The propeller of our toy drone comes off for replacement, but its steel shaft is too thin to take a screw. This sleeve joins the two for good on the shaft's side and removably on the other.

Zero is the top face of the upper bush, 3.8 mm across. The sleeve's foot is placed at 0.15 mm, midway in the rotor's end float of 0.3 mm: it rests on the bush when the rotor stands still, and the lift raises it to 0.3 mm. The shaft is 1.47 mm with a knurled end at 5.6; the sleeve must stop there by itself when pressed on. The propeller's socket is 3.9 mm round with one flat 1.6 mm from the axis, 6 mm deep, with its floor at 10.0. A 1.4 × 4 self-tapping screw enters 3 mm below that floor. The housing has a 5.6 mm hole round the sleeve from 1.8 to 2.7.

Lift is 0.4 N and torque 4.5 mN m, or 24 mN m for an instant when blocked. Annual need: 800,000.

I mould it in acetal, which grips a knurl, takes a formed thread and slides on the bush.

Two blind holes meet the two jobs. From below, a 1.42 mm bore is pressed on the shaft until the shaft meets its floor, so the depth sets the running gap. From above, a 1.1 mm pilot 3.6 mm deep takes the screw. A 0.8 mm web stays between them.

The upper 6 mm is 3.8 mm round, with a flat 1.55 mm from the axis. The flat drives the propeller, so the screw carries only the lift and isn't turned loose. When blocked, the flat's edge sees at least 24 / 1.1 = 22 N, spread along the seat.

Below is a collar, 4.4 mm at its foot. It gives the bush a full round face to run on, without the flat, and clears the housing by 0.6 mm. It stops 0.2 mm short of the propeller, which therefore seats on the sleeve's top. The top edge is chamfered to lead the propeller on.

The part in FreeCAD (millimetres):

```python
"""Propeller sleeve. Pressed on the shaft's knurl, down to the floor of its bore; its flat drives the propeller, so the screw, locked in its own formed thread, carries only the lift.
Zero is the sleeve's foot, 0.15 above the bush's top face; TUBE_TOP, SLEEVE_Z, SHAFT_TOP, PROP_Z and SLEEVE_TOP count from a level 17.4 below that face."""

import math
import FreeCAD as App
import Part
from FreeCAD import Vector

DRAFT = 1
LEAD_IN = 0.3
SMALL_SCREW = (1.4, 4, 2.7, 1.15)
SMALL_PILOT = 1.1
PRESS = 0.05
TUBE_TOP = 17
FLANGE_T = 0.4
END_FLOAT = 0.3
SLEEVE_Z = TUBE_TOP + FLANGE_T + END_FLOAT / 2
SHAFT_D = 1.47
SHAFT_TOP = 23
SEAT_D = 3.8
SEAT_FLAT = 1.55
SEAT_L = 6
COLLAR_D = 4.4
PROP_Z = 29.4
HEAD_RECESS = 1
HUB_FLOOR = 1
SLEEVE_TOP = PROP_Z - HEAD_RECESS - HUB_FLOOR


def tan(degrees):
    return math.tan(math.radians(degrees))


def pillar(d, z0, z1, draft=DRAFT):
    """A round boss or hole, d across at z0, that widens toward z1."""
    height = abs(z1 - z0)
    base = Vector(0, 0, min(z0, z1))
    if not draft:
        return Part.makeCylinder(d / 2, height, base)
    radii = [d / 2, d / 2 + height * tan(draft)][:: 1 if z1 > z0 else -1]
    return Part.makeCone(*radii, height, base)


def lead_in(d, mouth, way, depth=LEAD_IN, angle=40):
    """The chamfer at the mouth of a hole, d across, that runs up (way 1) or down (-1) from there."""
    return pillar(d, mouth + way * depth, mouth, angle)


def seat(height):
    """The round seat with one flat that drives the propeller."""
    beyond_flat = Part.makeBox(SEAT_D, SEAT_D, height, Vector(SEAT_FLAT, -SEAT_D / 2, 0))
    return Part.makeCylinder(SEAT_D / 2, height).cut(beyond_flat).Solids[0]


top = SLEEVE_TOP - SLEEVE_Z
sleeve = seat(top)
sleeve = sleeve.makeChamfer(LEAD_IN, [e for e in sleeve.Edges if e.BoundBox.ZMin > top - 0.01])
sleeve = sleeve.fuse(pillar(COLLAR_D, 0, top - SEAT_L - 0.2, -DRAFT)).removeSplitter()
sleeve = sleeve.cut(pillar(SHAFT_D - PRESS, 0, SHAFT_TOP - SLEEVE_Z, 0))
sleeve = sleeve.cut(lead_in(SHAFT_D - PRESS, 0, 1, angle=25))
sleeve = sleeve.cut(pillar(SMALL_PILOT, top, top + HUB_FLOOR - SMALL_SCREW[1] - 0.6, 0))

result = sleeve.removeSplitter()
Part.show(result)
```
